Lower half of a mopping robot's water tank, 400 mL at least. It slides in from the rear; a 2 mm cover is welded on top. Users must see the level, and it may be dropped full.

Datum: the robot's centre on the floor; y forward.
- Bay: front wall y −111, but −81.9 beyond x ±93; 253 wide; roof 66.3. Outer face: radius 168.
- It slides on ribs at z 20.2. Within x ±64 it may reach down to z 10, but beyond radius 139 its underside rises with the robot's belly, to z 18.5 at radius 168.
- Valve, 7 mm, through the front wall at x −25, z 24, with a 5.5 × 1 O-ring; two 2.2 screws 17 apart at y −123, z 19.
- Mop pegs: 6 mm holes at (±54.3, −101.5), each in a bay 16.6 wide that runs forward to y −95.7, open below, z 10 to 15.5.
- Latch at the rear: 42 wide, 46 across the rails at its front, slides down 3.5, on a 4.6 mm spring.
- Tail roller: 7 × 8 on a 2 × 12 pin at y −130, z 5; 3 N.

60,000 a year.

The wings over the ribs and a keel between them use the whole bay. With 1.6 mm walls it holds about 450 mL. Clear PC shows the level and stands drops better than brittle clear plastics. But PC is notch-sensitive: dropped full, the tank may crack at a sharp hollow corner. So the long ones are rounded to 0.8 mm, half the wall: round the wings' floors, at the front and rear foot of the keel, outside between keel and wings, and where the side walls meet the rear wall. The program leaves others sharp, along the keel's sides inside and at the latch's well, the grip, the ears, the valve's seat and the roller's lugs. The tank may crack there unless the toolmaker rounds them to 0.8 mm too. They are outer edges of the mould's steel, so this only takes steel away.

The core forms the inside from above, and a front slide forms the wall with the valve's seat. That wall is thickened behind the valve. The bore is 7.1 mm and squeezes the O-ring by 20%. Its outer mouth opens at 20° to 7.8 mm, wider than the ring's 7.5, with rounded edges that don't cut it. The slide forms this cone too, so no parting line crosses the ring's way.

The latch and its spring sit in a dry well, so nothing that moves needs a seal. Left solid, the plastic under the well's floor would be 3 to 6 mm thick, up to four times the walls, and would sink and hold voids. So it is hollowed from below up to z 19, which leaves a floor of 2 mm, and a wall of 2 to 3 mm behind the finger grip.

Two hollow ears run forward from the keel and carry the mop's holes. Under the keel a recess 9 mm deep gives fingers a grip. Two lugs stand ahead of it, with 0.3 mm of play either side of the tail roller, and its pin is pressed into them.

The part in CadQuery (millimetres):

```python
"""Tank."""

import math
import cadquery as cq

HULL = 3
THIN = 2
DRAFT, UNDRAFTED = 0.6, 3  # degrees; walls up to this depth stand straight
GAP = 0.3
SMALL_BOSS_R = 2.3
SMALL_PILOT_R = 0.88
BODY_R = 168
CONE_R = 139
BELLY = 10
RIM_LOW = 18.5
FLOOR = BELLY + HULL
PIN_SEAT_R = 0.993
TANK_X, TANK_FRONT, WING_X, WING_FRONT, KEEL_X = 126.1, -111.3, 93, -82, 63.9
TANK_LOW = 20.3
TANK_RIM = 64
TANK_WALL = 1.6
HOLLOW_R = 0.8  # PC is notch-sensitive; the toolmaker rounds the hollow corners that are still sharp here to this radius too
GRIP_R, GRIP_X, GRIP_TOP, GRIP_CORNER = (136, 153), 46, 19, 4
EAR_X, EAR_Y, EAR_R, EAR_BACK, EAR_CORNER, EAR_TOP, EAR_HOLE_Y, EAR_HOLE_R = 54.3, -104, 8, -122.5, 6.5, 15.3, -101.5, 3
TAIL_Y = -130
TAIL_Z = 5
SMALL_ROLLER_W = 8
TANK_LATCH_X = 21
TANK_LATCH_Y = -156.4
TANK_LATCH_LOW = 35
TANK_LATCH_TRAVEL = 3.5
LATCH_SPRING_AT = (0, -161.5)
LATCH_SEAT = 22
VALVE_X = -25
VALVE_Y = -123
VALVE_Z = 24
VALVE_EAR = 8.5
VALVE_SEAT = 19
VALVE_R = 3.5
VALVE_PAD = 3.4
RING_LEAD, RING_LEAD_ANGLE, RING_LEAD_ROUND = 0.9, 20, 0.3  # the O-ring's lead-in, after ISO 3601-2


def rect(x0, x1, y0, y1, r=0):
    s = cq.Sketch().push([((x0 + x1) / 2, (y0 + y1) / 2)]).rect(abs(x1 - x0), abs(y1 - y0)).reset()
    return s.vertices().fillet(r).reset() if r else s


def discs(r, *points):
    return cq.Sketch().push(list(points)).circle(r).reset()


def outline(*corners):
    """A polygon; a corner's third number is its radius."""
    s = cq.Sketch().face(cq.Wire.makePolygon([cq.Vector(c[0], c[1], 0) for c in corners], close=True))
    for c in corners:
        if len(c) > 2:
            s = s.reset().vertices(cq.selectors.NearestToPointSelector((c[0], c[1], 0))).fillet(c[2])
    return s.reset()


def lean(depth):
    return depth * math.tan(math.radians(DRAFT))


def drafted(start, end, sketch, angle=None):
    """A sketch extruded from one height to another; it narrows on the way."""
    if angle is None:
        angle = DRAFT if abs(end - start) > UNDRAFTED + 0.01 else 0
    return cq.Workplane("XY", origin=(0, 0, start)).placeSketch(sketch).extrude(end - start, taper=angle)


def across(x, profile):
    """A profile in (y, z), extruded along X to both sides."""
    return cq.Workplane("YZ").placeSketch(profile).extrude(x, both=True)


def under_cone(rise=0):
    """What the belly's cone takes away."""
    slope = (RIM_LOW - BELLY) / (BODY_R - CONE_R)
    return (
        cq.Workplane("XZ")
        .polyline([(CONE_R - 1, BELLY + rise - slope), (BODY_R + 4, BELLY + rise - slope), (BODY_R + 4, RIM_LOW + rise + 4 * slope)])
        .close()
        .revolve(360, (0, 0, 0), (0, 1, 0))
    )


def tank_block(top, low, inset=0):
    i = inset
    x, wing, y, front = TANK_X - i, WING_X + i, TANK_FRONT - i, WING_FRONT - i
    plan = outline((-x, -200), (x, -200), (x, front, 4 - i), (wing, front, 4 - i), (wing, y, HOLLOW_R + i / 2), (-wing, y, HOLLOW_R + i / 2), (-wing, front, 4 - i), (-x, front, 4 - i))
    return drafted(top, low, plan).intersect(drafted(top, low, discs(BODY_R - i, (0, 0))))


def latch_well(start, end, more=0):
    """The dry well that the latch slides in; its front is wider, for the latch's rails."""
    x, y = TANK_LATCH_X + GAP + more, TANK_LATCH_Y + 0.45 + more
    rails = drafted(start, end, rect(-x - 2.4, x + 2.4, y - 2.95 - 2 * more, y, HOLLOW_R))
    return drafted(start, end, rect(-x - 0.3, x + 0.3, -180, y - 1)).union(rails)


def grip_plan(more=0):
    return (
        cq.Sketch()
        .circle(GRIP_R[1] + more)
        .circle(GRIP_R[0] - more, mode="s")
        .push([(0, -150)])
        .rect(2 * (GRIP_X + more), 100, mode="i")
        .reset()
        .vertices()
        .fillet(GRIP_CORNER + more)
        .reset()
    )


def tank_body():
    keel = drafted(TANK_RIM, 0, rect(-KEEL_X, KEEL_X, -200, 0))
    under_wings = drafted(TANK_LOW, 0, rect(-200, 200, -200, 0), angle=0).cut(keel)
    return tank_block(TANK_RIM, BELLY).cut(under_wings).cut(under_cone())


def tank_room():
    """What the water fills: 450 mL. Its rounded edges are the tank's hollow corners."""
    top, wall = TANK_RIM + 0.5, TANK_WALL
    wings = tank_block(top, TANK_LOW + wall, wall)
    corners = [wings.edges(cq.selectors.NearestToPointSelector((x, TANK_FRONT, 40))).val() for x in (TANK_X, -TANK_X)]
    wings = wings.newObject(wings.faces("<Z").edges().vals() + corners).fillet(HOLLOW_R)
    # The keel's front and rear walls are 0.05 thinner, so that the wings' rounds end clear of them
    thinner = wall - 0.05
    room = (
        drafted(top, BELLY + wall, rect(-KEEL_X + wall, KEEL_X - wall, -200, TANK_FRONT - thinner))
        .intersect(drafted(top, BELLY + wall, discs(BODY_R - thinner, (0, 0))))
        .cut(under_cone(wall))
    )
    feet = (0, TANK_FRONT, BELLY), (0, -BODY_R, RIM_LOW)
    room = room.newObject([room.edges(cq.selectors.NearestToPointSelector(foot)).val() for foot in feet]).fillet(HOLLOW_R)
    return (
        room.union(wings)
        .cut(latch_well(BELLY, TANK_RIM + 1, 2.4))
        .cut(drafted(BELLY, GRIP_TOP + wall, grip_plan(wall)))
    )


def ear_plan(inset=0):
    """The right ear: a long pocket, round in front, that runs back into the keel."""
    r, back, corner = EAR_R - inset, EAR_BACK + inset, EAR_CORNER - inset
    wire = (
        cq.Workplane("XY")
        .moveTo(EAR_X - r + corner, back)
        .lineTo(EAR_X + r - corner, back)
        .tangentArcPoint((corner, corner))
        .lineTo(EAR_X + r, EAR_Y)
        .threePointArc((EAR_X, EAR_Y + r), (EAR_X - r, EAR_Y))
        .lineTo(EAR_X - r, back + corner)
        .tangentArcPoint((corner, -corner))
        .close()
    )
    return cq.Sketch().face(wire.val())


def valve_screws():
    return [(VALVE_X + way * VALVE_EAR, VALVE_Y) for way in (1, -1)]


def valve_bore():
    """Its outer mouth is a cone, which eases the valve's O-ring in."""
    r, throat = VALVE_R + 0.05, TANK_FRONT - lean(TANK_RIM - VALVE_Z) - RING_LEAD
    flare, end = (TANK_FRONT - throat) * math.tan(math.radians(RING_LEAD_ANGLE)), TANK_FRONT - VALVE_PAD - 0.5
    return (
        cq.Workplane("XY", origin=(VALVE_X, 0, VALVE_Z))
        .polyline([(0, TANK_FRONT), (0, end), (r, end), (r, throat), (r + flare, TANK_FRONT)])
        .close()
        .revolve(360, (0, 0, 0), (0, 1, 0))
    )


def make_tank():
    tank = tank_body().cut(tank_room())

    # Rounds in the outer hollow corners between keel and wings, sunk 0.02 into both
    x, z = KEEL_X - lean(TANK_RIM - TANK_LOW) - 0.02, TANK_LOW + 0.02
    cove = outline((x - 0.5, z + 0.5), (x - 0.5, z - 1.2), (x, z - 1.2), (x, z, HOLLOW_R), (x + 1.2, z), (x + 1.2, z + 0.5))
    coves = cq.Workplane("XZ", origin=(0, -112, 0)).placeSketch(cove).extrude(154.4 - 112)
    tank = tank.union(coves.mirror("YZ", union=True))

    # The latch's well, its notch in the rear wall and the seat of its spring
    well = latch_well(TANK_RIM, LATCH_SEAT - 1).intersect(drafted(TANK_RIM, LATCH_SEAT - 1, discs(BODY_R - TANK_WALL, (0, 0))))
    notch_x = TANK_LATCH_X + GAP + 0.3
    notch = drafted(TANK_RIM, TANK_LATCH_LOW - TANK_LATCH_TRAVEL, rect(-notch_x, notch_x, -180, -160))
    # hollows the plastic under the well's floor
    hollow = latch_well(BELLY, LATCH_SEAT - 1 - THIN, 2.4 - TANK_WALL).intersect(
        drafted(BELLY, LATCH_SEAT - 1 - THIN, discs(BODY_R - THIN, (0, 0)))
    )
    tank = (
        tank.cut(well)
        .cut(notch)
        .cut(hollow)
        .union(drafted(LATCH_SEAT - 1, LATCH_SEAT, discs(3, LATCH_SPRING_AT)))
        .union(drafted(LATCH_SEAT, LATCH_SEAT + 3, discs(1.6, LATCH_SPRING_AT)))
    )

    # Finger grip under the keel, with two ribs left in it; lugs of the tail roller
    half = SMALL_ROLLER_W / 2 + 0.3
    grip = drafted(BELLY - 0.1, GRIP_TOP, grip_plan())
    for x0, x1 in ((-60, -half - THIN), (-half, half), (half + THIN, 60)):
        tank = tank.cut(grip.intersect(drafted(BELLY - 0.1, GRIP_TOP, rect(x0, x1, -200, -100))))
    lug = outline((TAIL_Y - 6, BELLY + 0.5), (TAIL_Y - 2.5, TAIL_Z - 2.4, 2), (TAIL_Y + 2.5, TAIL_Z - 2.4, 2), (TAIL_Y + 12, BELLY + 0.5))
    lugs = across(10, lug).intersect(drafted(BELLY + 0.5, 0, rect(half - 0.1, half + THIN + 0.1, -200, 0)))
    tank = tank.union(lugs.mirror("YZ", union=True)).cut(across(8, discs(PIN_SEAT_R, (TAIL_Y, TAIL_Z))))

    # The ears' pockets and holes are the seat of the mop's two pegs
    wall = TANK_FRONT - 1.3
    ear = drafted(EAR_TOP, BELLY, ear_plan()).intersect(drafted(EAR_TOP, BELLY, rect(0, KEEL_X, wall, 0)))
    ear_root = drafted(
        BELLY + 1,
        EAR_TOP,
        outline((EAR_X - EAR_R, wall), (EAR_X - EAR_R, EAR_BACK, EAR_CORNER), (KEEL_X - 1, EAR_BACK), (KEEL_X - 1, wall)),
    )
    ear_pocket = drafted(BELLY, EAR_TOP - TANK_WALL, ear_plan(TANK_WALL), angle=3)
    tank = (
        tank.union(ear.mirror("YZ", union=True))
        .union(ear_root.mirror("YZ", union=True))
        .cut(ear_pocket.mirror("YZ", union=True))
        .cut(drafted(EAR_TOP - TANK_WALL, EAR_TOP, discs(EAR_HOLE_R, (EAR_X, EAR_HOLE_Y), (-EAR_X, EAR_HOLE_Y))))
    )

    # Seat of the valve
    pad = rect(VALVE_X - 5.5, VALVE_X + 5.5, TANK_FRONT - VALVE_PAD - 0.1, TANK_FRONT - 1.2)
    tank = (
        tank.union(drafted(BELLY + 1, VALVE_SEAT, discs(SMALL_BOSS_R, *valve_screws())))
        .cut(drafted(VALVE_SEAT, FLOOR, discs(SMALL_PILOT_R, *valve_screws())))
        .union(drafted(BELLY + 1, VALVE_Z + 5.5, pad))
        .cut(valve_bore())
    )
    # Both round edges of the bore's conical mouth
    mouth = cq.selectors.BoxSelector((VALVE_X - 1, TANK_FRONT - 1.6, VALVE_Z - 1), (VALVE_X + 1, TANK_FRONT, VALVE_Z + 1))
    return tank.edges(mouth).fillet(RING_LEAD_ROUND)


result = make_tank()
```
